- Releases 0.5 L/min of gas beneath a stirrer, close under its blade tips, which break up the bubbles.
- Coordinates: the vessel's axis, and depth below the lid's top face.
- Supply: a stem 28.5 mm from the axis, with a socket 6.1 mm wide. Its mouth is at 21 mm depth, its floor at 18 mm.
- Stirrer: 34 mm across. At its lowest, its blades reach 113.5 mm.
- Two light beams, 3 mm wide, cross the vessel at 118 mm depth, 7.5 mm either side of the axis. Only the upright below the stem may rise past them.
- The vessel's floor is at 147 mm. Electrodes stand from 26.5 mm off the axis outward.
- The far end is closed for good by a plug with a spigot 3.8 mm wide and 3 mm long.
- Gas at up to 0.5 bar, broth at 10 to 70 °C, steam at 121 °C.
- 300 a year.

Bubbles should rise straight into the blade tips, which run at 17 mm radius. The tube's four outlets therefore lie at exactly 17 mm, a quarter turn apart, on top of a ring under the stirrer.

The ring is a rounded square, 34 mm between centrelines, not a circle. Counting the turn out of the upright, it needs only four equal bends with straight lengths between them, and each outlet is drilled in a straight. The 10 mm bend radius is 1.7 times the tube's diameter. The ring's three corners reach 22.9 mm from the axis, 3.6 mm short of the electrodes.

One piece of 316L tube, 6 mm with a 1 mm wall, forms both upright and ring, so the only welds are at its ends. The steel suits broth and steam, and the 4 mm bore takes the plug. The tube's last straight is 12 mm long and ends 5 mm past the centre of the last outlet, which keeps the plug's 3 mm spigot 2 mm short of that centre. With a 10 mm straight the spigot would reach under half of the outlet and hinder its gas.

The ring's top lies at 123 mm depth. That is 3.5 mm below the light beams and 9.5 mm below the lowest blades.

The outlets are 0.5 mm wide. At 0.5 L/min the gas leaves at 8.3 cm³/s / 0.785 mm² = 10.6 m/s. How finely it breaks up is to be tested.

The model, in build123d:

```python
"""Sparger tube."""

from math import cos, radians, sin, sqrt
from build123d import *

LID_T = 16
PORTS = {"level": (36, 32), "pH": (32.5, 72), "condenser": (34, 120), "harvest": (36, 157), "sparger": (28.5, 184),
         "feed 1": (36, 226), "feed 2": (36, 258), "temperature": (36, 286), "oxygen": (32.5, 329), "baffle": (36, 4)}
STEM_POCKET_H = 2
PIPE_D = 6
PIPE_WALL = 1
STEM_SEAT = STEM_POCKET_H - LID_T
STEM = [(12, STEM_SEAT - 7, 0.5), (12, STEM_SEAT), (8, STEM_SEAT), (8, 8.5, 0.7), (5, 8.5), (5, 19.5, 0.4)]
STEM_SOCKET = 3
SPARGER_Z, SPARGER_HALF, SPARGER_BEND, SPARGER_TAIL, SPARGER_JET = -126, 17, 10, 12, 0.5  # the tail keeps the plug's spigot clear of the last outlet
CUT = Mode.SUBTRACT


def polar(r, angle):
    return r * cos(radians(angle)), r * sin(radians(angle))


SPARGER_LEAD = sqrt(PORTS["sparger"][0] ** 2 - SPARGER_HALF**2)
SPARGER_PATH = [(-SPARGER_LEAD, -SPARGER_HALF, STEM[0][1] + STEM_SOCKET), *[(x, y, SPARGER_Z) for x, y in (
    (-SPARGER_LEAD, -SPARGER_HALF), (SPARGER_HALF, -SPARGER_HALF), (SPARGER_HALF, SPARGER_HALF), (-SPARGER_HALF, SPARGER_HALF),
    (-SPARGER_HALF, SPARGER_HALF - SPARGER_BEND - SPARGER_TAIL))]]
SPARGER_JETS = [(*polar(SPARGER_HALF, a), SPARGER_Z + PIPE_D / 2) for a in range(0, 360, 90)]


def bent_tube(path, radius, d, wall):
    with BuildPart() as bent:
        with BuildLine():
            FilletPolyline(*path, radius=radius)
        with BuildSketch(Location(path[0])):
            Circle(d / 2)
            Circle(d / 2 - wall, mode=CUT)
        sweep()
    return bent.part


with BuildPart() as sparger:
    add(bent_tube(SPARGER_PATH, SPARGER_BEND, PIPE_D, PIPE_WALL))
    with Locations(*SPARGER_JETS):
        Hole(SPARGER_JET / 2, PIPE_D / 2)

result = sparger.part
```
